At the front of a small glass syringe, this part covers a glue-filled well 1.8 mm wide and steadies the needle where it leaves the glass. Taking the glass face as datum, the barrel behind it is 6.5 mm across with a 0.5 mm × 45° chamfer, and a 0.63 mm needle on the axis stands 52 mm forward, of which at least 50 mm must stay free. The part must not stand outside the barrel's diameter, stays dry at up to 70 °C, and leaves the 3 N piercing load to the needle's own seat; the yearly need is 50,000.

Nothing here is heavily loaded, so the choice is for quick machining: C360 brass, turned from bar and nickel plated. Seat, hole and dome are made in one chucking, which keeps the hole true to the seat.

The seat is a 45° cone, 5.9 mm at its mouth and 0.3 mm deep. It overlaps the barrel's chamfer by 0.2 mm, which centres the cap, and leaves 0.1 mm in front of the glass for the epoxy that holds it. The 0.8 mm hole gives 0.085 mm of glue all round the needle.

At 6.4 mm across, the cap stays inside the barrel's outline, and it reaches 2 mm forward of the glass. The front is a shallow dome of 8 mm radius with a 1.8 mm edge radius, a shape the parting blade can turn as it cuts the cap off.

The model, in CadQuery:

```python
"""Nose cap, built along z from the front of its dome toward the barrel; the glass face lies at z = 2."""

import math

import cadquery as cq

BARREL_D = 6.5  # of the glass behind the cap
BARREL_CHAMFER = 0.5  # centres the cap
CAP_D = 6.4
CAP_H = 2.2
CAP_CROWN_R = 8
CAP_EDGE_R = 1.8
CAP_HOLE_D = 0.8  # with a glue gap
CAP_LAP = 0.2  # its conical seat goes so far over the barrel's chamfer
BOND_LINE = 0.1  # of epoxy between brass and glass
SEAT_DEPTH = CAP_LAP + BOND_LINE
SEAT_D = BARREL_D - 2 * (BARREL_CHAMFER - CAP_LAP)
SEAT_FLOOR_D = SEAT_D - 2 * SEAT_DEPTH

# the crown runs tangentially into the rounded edge at this angle from the axis
crown_angle = math.asin((CAP_D / 2 - CAP_EDGE_R) / (CAP_CROWN_R - CAP_EDGE_R))
edge_top = CAP_CROWN_R - (CAP_CROWN_R - CAP_EDGE_R) * math.cos(crown_angle)


def crown_point(angle):
    return (CAP_CROWN_R * math.sin(angle), CAP_CROWN_R * (1 - math.cos(angle)))


cap = (
    cq.Workplane("XZ")
    .moveTo(0, 0)
    .threePointArc(crown_point(crown_angle / 2), crown_point(crown_angle))
    .tangentArcPoint((CAP_D / 2, edge_top), relative=False)
    .lineTo(CAP_D / 2, CAP_H)
    .lineTo(SEAT_D / 2, CAP_H)
    .lineTo(SEAT_FLOOR_D / 2, CAP_H - SEAT_DEPTH)
    .lineTo(0, CAP_H - SEAT_DEPTH)
    .close()
    .revolve(360, (0, 0), (0, 1))
    .faces(">Z")
    .workplane(origin=(0, 0, CAP_H))
    .hole(CAP_HOLE_D)
)

result = cap
```
